- Closes a downward-open steel rail from below, and is the floor that its bolts pull on.
- Datum: the middle of this part's underside, level with the rail's lower edges.
- The rail is 1,194 mm long and 63.5 mm wide inside. Its inside top is at 44.45 mm, with 6.35 mm corner radii. This part is welded to both lower edges.
- Blocks 47 mm wide and 38.1 mm high, chamfered 8 mm along both lower edges to clear this part's bends, stand on the floor at y ±381, touch the rail's top and are welded to this part's sides.
- 5/8 in screws pass up at y ±381, and 3/4 in bolts at y ±565.
- A loose plate 38.1 × 63.5 mm with a nut lies on the floor over each 3/4 in bolt. The sides must stop it turning.
- Water comes down at y ±404 through 8 mm holes.
- Lift of 29.4 kN at each block, held at the 3/4 in bolts.
- Salt water; 6,000 a year.

The blocks fix the floor's thickness: 44.45 − 38.1 = 6.35 mm. S355 plate of that gauge is laser-cut and bent into an upward channel running the rail's full length, so bolts and blocks share one floor.

Parallel sides could jam on the way in. These lean inward 2°, which gives about 1 mm a side at the tips. The channel is 63.2 mm wide low down, so the play closes to 0.15 mm where the welds go. The rounded outer corners form a ready groove for those welds.

The sides are about 40 mm high. They stay clear of the rail's inside corners and leave their tips open for welding to the blocks, 0.8 mm away. Inside they are 50.5 mm apart, and the nut's plate measures 74 mm corner to corner, so it cannot spin.

Holes of 21, 17 and 8 mm are drilled in a jig after bending. The bends run lengthwise and would not shift them along the rail, but they start only 8.4 mm from the edges of the 21 mm holes and could pull these out of round.

The model, in CadQuery:

```python
"""Inner channel. Origin in the middle of the underside."""

import math

import cadquery as cq

INCH = 25.4
PUCK_PITCH = 30 * INCH  # along a rail: the standard 30 x 13 in puck pattern of the hitch's feet
WALL = INCH / 4
BEND_R = WALL
RAIL_L = 47 * INCH
RAIL_W = 3 * INCH
TOE_IN = 2  # the inner legs lean inward: their tips enter the rail with 1 mm a side, and their angle can't jam it
NEST_PLAY = 0.15  # the taper closes to this at the welds' roots; a wide channel springs the rail's legs apart
CHANNEL_W = RAIL_W - 2 * (WALL + NEST_PLAY)
CHANNEL_H = 39.5  # its tips stay clear of the rail's corners
CHANNEL_L = RAIL_L  # runs the whole length
DRAIN_D, DRAIN_Y = 8, 23  # through block and channel, outboard of the screw's washer
PLATE_L = 2.5 * INCH  # too long to turn inside the rail
BOLT_Y = (RAIL_L - PLATE_L) / 2
BOLT_HOLE = 21
SCREW_HOLE = 17
PUCK_SPOTS = [(0, -PUCK_PITCH / 2), (0, PUCK_PITCH / 2)]
BOLT_SPOTS = [(0, -BOLT_Y), (0, BOLT_Y)]
DRAIN_SPOTS = [(0, -PUCK_PITCH / 2 - DRAIN_Y), (0, PUCK_PITCH / 2 + DRAIN_Y)]


def channel_section(width, height, toe_in=0):
    """A bent U, open toward +Z, with the outside of its web on the X axis."""
    corner = BEND_R + WALL
    web = width / 2 - corner
    leg = height - corner
    cos, sin = math.cos(math.radians(toe_in)), math.sin(math.radians(toe_in))
    outer = (web + corner * cos, corner + corner * sin)
    inner = (web + BEND_R * cos, corner + BEND_R * sin)
    return (
        cq.Workplane("XZ")
        .moveTo(0, 0)
        .lineTo(web, 0)
        .tangentArcPoint(outer, relative=False)
        .lineTo(outer[0] - leg * sin, outer[1] + leg * cos)
        .lineTo(inner[0] - leg * sin, inner[1] + leg * cos)
        .lineTo(*inner)
        .tangentArcPoint((web, WALL), relative=False)
        .lineTo(0, WALL)
        .mirrorY()
    )


channel = (
    channel_section(CHANNEL_W, CHANNEL_H, TOE_IN)
    .extrude(CHANNEL_L / 2, both=True)
    .copyWorkplane(cq.Workplane("XY", origin=(0, 0, WALL)))
    .pushPoints(BOLT_SPOTS)
    .hole(BOLT_HOLE)
    .pushPoints(PUCK_SPOTS)
    .hole(SCREW_HOLE)
    .pushPoints(DRAIN_SPOTS)
    .hole(DRAIN_D)
)

result = channel
```
